Three of these pieces lie stacked in a closed pocket under a pool cleaner's tube and keep it upright, so 90,000 are needed a year. Together they should weigh at least 55 g, in a stack no thicker than 10 mm; foam on both sides fills the rest. The pocket floods with chlorinated water.

From the pocket's centre, the outside of its walls has corners at (-18.7, -17.2), (-4.7, -23.2), (10.3, -21.7), (28.3, 9.5) and (-20.0, 29.3) mm, and the walls are 3.7 mm thick. At the middle of the third-to-fourth and the fifth-to-first wall, the snap legs of the pocket's covers take up a strip 16 mm wide, as far as 8.1 mm in from the outside. The only load is the pieces' own weight.

Weight in a small flooded pocket calls for a dense metal that chlorinated water leaves alone, so the plate is 316 stainless. At 90,000 a year it is blanked from 3 mm strip in one stroke, then tumbled to take off the burrs.

The outline follows the pocket with 0.3 mm to spare at the walls. Two notches, 17.2 mm wide at their floor, leave 1 mm behind the covers' legs and 0.6 mm at each side, so the legs can spring and the plate can't sit on them.

That leaves about 874 mm² of plate. At 3 mm it weighs 874 × 3 × 0.008 = 21 g, so three weigh 63 g and stack to 9 mm. There are no holes, since the foam on each side holds the stack still.

The model, in FreeCAD:

```python
"""Ballast plate."""

import math
import FreeCAD as App
import Part
from FreeCAD import Vector

ARM_S = 215.3
ARM_T = 3.7
BALLAST_POD = ((-214, -85, 4), (-200, -91, 22), (-185, -89.5, 3), (-167, -58.3, 3), (-ARM_S, -38.5, 3))
CAP_T = 1.7
LEG_INSET = 6.4
CATCH_W = 16
PLATE_T = 3


def turns(corners):
    """For each corner: its place, its radius, the ways in and out, and the angle by which the outline turns left there."""
    points = [Vector(corner[0], corner[1], 0) for corner in corners]
    for k, corner in enumerate(corners):
        a, b = (points[k] - points[k - 1]).normalize(), (points[(k + 1) % len(points)] - points[k]).normalize()
        yield points[k], corner[2] if len(corner) > 2 else 0, a, b, math.atan2(a.cross(b).z, a.dot(b))


def inset(corners, by, least=0.4):
    """The corners of an anticlockwise outline, moved inward."""
    moved = []
    for point, radius, a, b, turn in turns(corners):
        point = point + Vector(-a.y - b.y, a.x + b.x, 0) * (by / (1 + a.dot(b)))
        moved.append((point.x, point.y, radius and max(radius - math.copysign(1, turn) * by, least)))
    return moved


def outline(corners):
    """A closed wire through corners (x, y) or (x, y, radius)."""
    rows, edges = list(turns(corners)), []
    legs = [radius * math.tan(abs(turn) / 2) for _, radius, _, _, turn in rows]
    for k in range(len(rows)):  # where two radii would overlap, the longer gives way
        over = legs[k] + legs[k - 1] + 0.05 - (rows[k][0] - rows[k - 1][0]).Length
        if over > 0 and legs[k] + legs[k - 1]:
            legs[k if legs[k] > legs[k - 1] else k - 1] -= over
    bends = []
    for (point, _, a, b, turn), leg in zip(rows, legs):
        middle = point
        if leg:
            middle = point + (b - a).normalize() * (leg * math.tan(abs(turn) / 4))
        bends.append((point - a * leg, middle, point + b * leg))
    for (start, middle, end), following in zip(bends, bends[1:] + bends[:1]):
        if (end - start).Length > 1e-6:
            edges.append(Part.Arc(start, middle, end).toShape())
        edges.append(Part.LineSegment(end, following[0]).toShape())
    return Part.Wire(edges)


def pod_centre(pod):
    return sum(pod[k][0] for k in (0, 2, 3, 4)) / 4, sum(pod[k][1] for k in (0, 2, 3, 4)) / 4


def centred(pod):
    x, y = pod_centre(pod)
    return [(corner[0] - x, corner[1] - y, corner[2]) for corner in pod]


def pod_walls(pod):
    """The middles of two opposite walls of a pod: x along the wall, y inward."""
    corners = centred(pod)
    return [
        App.Placement(
            Vector((a[0] + b[0]) / 2, (a[1] + b[1]) / 2, 0),
            App.Rotation(Vector(0, 0, 1), math.degrees(math.atan2(b[1] - a[1], b[0] - a[0]))),
        )
        for a, b in ((corners[2], corners[3]), (corners[4], corners[0]))
    ]


def filling(pod):
    """The outline of what fills a pod, notched for the caps' legs"""
    edge, floor, half = ARM_T + 0.3, LEG_INSET + CAP_T + 1, CATCH_W / 2 + 0.6
    corners = inset(centred(pod), edge, 2)
    notches = []
    for wall in pod_walls(pod):
        points = [wall.multVec(Vector(x, y, 0)) for x, y in ((-half - 1, edge), (-half, floor), (half, floor), (half + 1, edge))]
        notches.append([(point.x, point.y, 1.5) for point in points])
    return [*corners[:3], *notches[0], *corners[3:], *notches[1]]


plate = Part.Face(outline(filling(BALLAST_POD))).extrude(Vector(0, 0, PLATE_T))

result = plate
Part.show(result)
```
